The front cover of a robot drops onto an aluminium deck, and its leaning nose is held by two screws, one on each side of the middle. Each screw needs an anchor on the deck behind the cover.

- The deck is flat, 2 mm thick and weldable.
- The cover's inner face leans back over the anchor, 22.2 degrees from vertical. The anchor lies flat against that face.
- An M5 screw comes through the cover square to its face. It meets the inner face 14.3 mm up the slope from the deck.
- The anchor provides the thread, since the inside cannot be reached with the cover on.
- A hand pulling at the cover puts 50 N on one screw.
- Rain can reach it.
- 300 a year; left and right should be the same part.

The same alloy as a weldable deck is the safe choice, so this is 2 mm 5052 sheet, laser cut and folded once. The two legs meet at 90 − 22.2 = 67.8 degrees: one lies flat on the deck, the other flat behind the cover.

The upright leg reaches 10 mm past the screw, enough for the collar of a self-clinching M5 nut in a 6.4 mm hole. The nut is pressed in before welding, and the screw then finds a fixed thread. The foot is 22 mm long, for a weld on the deck.

At 22 mm wide, the fold has a modulus of 14.7 mm³. A pull of 50 N on a lever of at most 14.3 mm gives 0.7 Nm, or 49 MPa.

The piece is symmetrical about the screw, so it fits both sides. It is coated together with the deck.

The part in FreeCAD (millimetres):

```python
"""Prow bracket, behind a screw in the cover's leaning nose.
The origin is the screw's seat on the cover's outer face, 2 mm in front of the bracket; z points out along the screw, y up the slope."""

import math
import FreeCAD as App
import Part
from FreeCAD import Vector

X = Vector(1, 0, 0)
CLINCH_HOLE = 6.4
SHEET = 2
PROW_SWEEP = 21.5
PROW_LEAN = 24

lean = math.asin(math.cos(math.radians(PROW_SWEEP)) * math.sin(math.radians(PROW_LEAN)))
drop = (14 - SHEET * math.sin(lean)) / math.cos(lean)

# The outer face of the sheet runs from start to corner to tip
start = Vector(-11, 10, -SHEET)
corner = Vector(-11, -drop, -SHEET)
after = Vector(0, math.sin(lean), -math.cos(lean))
tip = corner + after * 22

# Directions into the metal, on either leg and in the middle of the bend
down = Vector(0, 0, -1)
inward = X.cross(after)
middle = (down + inward).normalize()

# The bend has an inner radius of SHEET
bend = corner + (down + inward) * (2 * SHEET / (1 + down.dot(inward)))
outer = [bend - n * (2 * SHEET) for n in (down, middle, inward)]
inner = [bend - n * SHEET for n in (inward, middle, down)]

section = Part.Wire([
    Part.LineSegment(start, outer[0]).toShape(),
    Part.Arc(*outer).toShape(),
    Part.LineSegment(outer[2], tip).toShape(),
    Part.LineSegment(tip, tip + inward * SHEET).toShape(),
    Part.LineSegment(tip + inward * SHEET, inner[0]).toShape(),
    Part.Arc(*inner).toShape(),
    Part.LineSegment(inner[2], start + down * SHEET).toShape(),
    Part.LineSegment(start + down * SHEET, start).toShape(),
])
angle = Part.Face(section).extrude(X * 22)
angle = angle.cut(Part.makeCylinder(CLINCH_HOLE / 2, 3 * SHEET, Vector(0, 0, -3 * SHEET)))

result = angle
Part.show(result)
```
